- Drives the wheel of a small indoor robot from a gearmotor.
- Datum: the gearbox's front face, with z outward along the motor shaft.
- Shaft: 3 mm, D-shaped, 2.5 mm over the flat, ending at z = 10.
- Mating gear: internal, acetal, 50 teeth, module 0.8, 20 degrees, profile shift 0.3. Its teeth run from z = 4.5 to 10.5, and its axis is 14 mm from the shaft.
- A fixed plate ends at z = 3 and the gear's web begins at z = 10.5.
- Torque 0.0067 N m running at up to 520 rpm, 0.02 N m stalled, both ways.
- No grease can be counted on, and it should be quiet.
- Yearly need: 60,000.

The centre distance sets the tooth count: 50 - 2 x 14 / 0.8 = 15. With so few teeth I take the same 0.3 profile shift as the gear, which thickens their roots and keeps the centres at 14 mm.

PA6 is chosen because it wears better against acetal than acetal on itself, and it runs quietly. The pinion is 6.2 mm wide, from z = 3.8 to 10, so 5.5 mm of tooth is engaged. Stalled, a tooth carries 0.02 / 0.006 = 3.3 N, which is only a few MPa at its root.

The D-bore is moulded 0.06 mm under the shaft for a press fit, with a cone at its mouth to start it. A ring groove 2 mm deep in each face leaves walls of roughly 1 to 2 mm, so the teeth shrink evenly. Each tooth is thinned by 0.125 mm for backlash.

CAD program (CadQuery, mm):

```python
"""Pinion. Here z = 0 is its inner face, which sits 3.8 mm out from the gearbox's front face; z runs outward along the shaft."""

import math
import cadquery as cq

MODULE = 0.8
PINION_N = 15
SHIFT = 0.3
BACKLASH = 0.25
SHAFT_D = 3
SHAFT_FLAT = 2.5
PINION_W = 6.2
DEDENDUM = 1.35


def polar(r, degrees):
    return r * math.cos(math.radians(degrees)), r * math.sin(math.radians(degrees))


def toothed(teeth, root, tip, thicker):
    """Involute teeth at 20 degrees, one of them on x; thicker is added to a tooth on the pitch circle."""
    pitch_r, angle = MODULE * teeth / 2, math.radians(20)
    base = pitch_r * math.cos(angle)

    def half(r):
        roll = math.acos(min(base / r, 1))
        return math.degrees((math.pi * MODULE / 2 + thicker) / (2 * pitch_r) + math.tan(angle) - angle - math.tan(roll) + roll)

    start = max(root, base)
    middle = (start + tip) / 2
    profile = cq.Workplane("XY").moveTo(*polar(root, -half(root)))
    for k in range(teeth):
        at = 360 * k / teeth
        if k > 0:
            profile = profile.lineTo(*polar(root, at - half(root)))
        profile = (
            profile.lineTo(*polar(start, at - half(start)))
            .threePointArc(polar(middle, at - half(middle)), polar(tip, at - half(tip)))
            .lineTo(*polar(tip, at + half(tip)))
            .threePointArc(polar(middle, at + half(middle)), polar(start, at + half(start)))
            .lineTo(*polar(root, at + half(root)))
        )
    return profile.close()


SHIFTED = 2 * SHIFT * MODULE * math.tan(math.radians(20))


def d_section(grow):
    r = SHAFT_D / 2 + grow
    flat = SHAFT_FLAT - SHAFT_D / 2 + grow
    y = math.sqrt(r**2 - flat**2)
    return cq.Workplane("XY").moveTo(flat, y).threePointArc((-r, 0), (flat, -y)).close()


def make_pinion():  # pressed on the 3 mm D-shaft of an N20 gearmotor
    pitch_r = MODULE * PINION_N / 2
    pinion = toothed(
        PINION_N,
        pitch_r - MODULE * (DEDENDUM - SHIFT),
        pitch_r + MODULE * (1 + SHIFT),
        SHIFTED - BACKLASH / 2,
    ).extrude(PINION_W)
    pinion = pinion.cut(d_section(-0.03).extrude(PINION_W))
    pinion = pinion.cut(cq.Workplane(obj=cq.Solid.makeCone(SHAFT_D / 2 + 0.3, SHAFT_FLAT - SHAFT_D / 2 - 0.1, 0.7)))
    for face, floor in ((0, 2), (PINION_W, PINION_W - 2)):
        groove = (
            cq.Workplane("XZ")
            .polyline([(2.8, face), (4.1, face), (4, floor), (2.9, floor)])
            .close()
            .revolve(360, (0, 0, 0), (0, 1, 0))
        )
        pinion = pinion.cut(groove)
    return pinion


result = make_pinion()
```
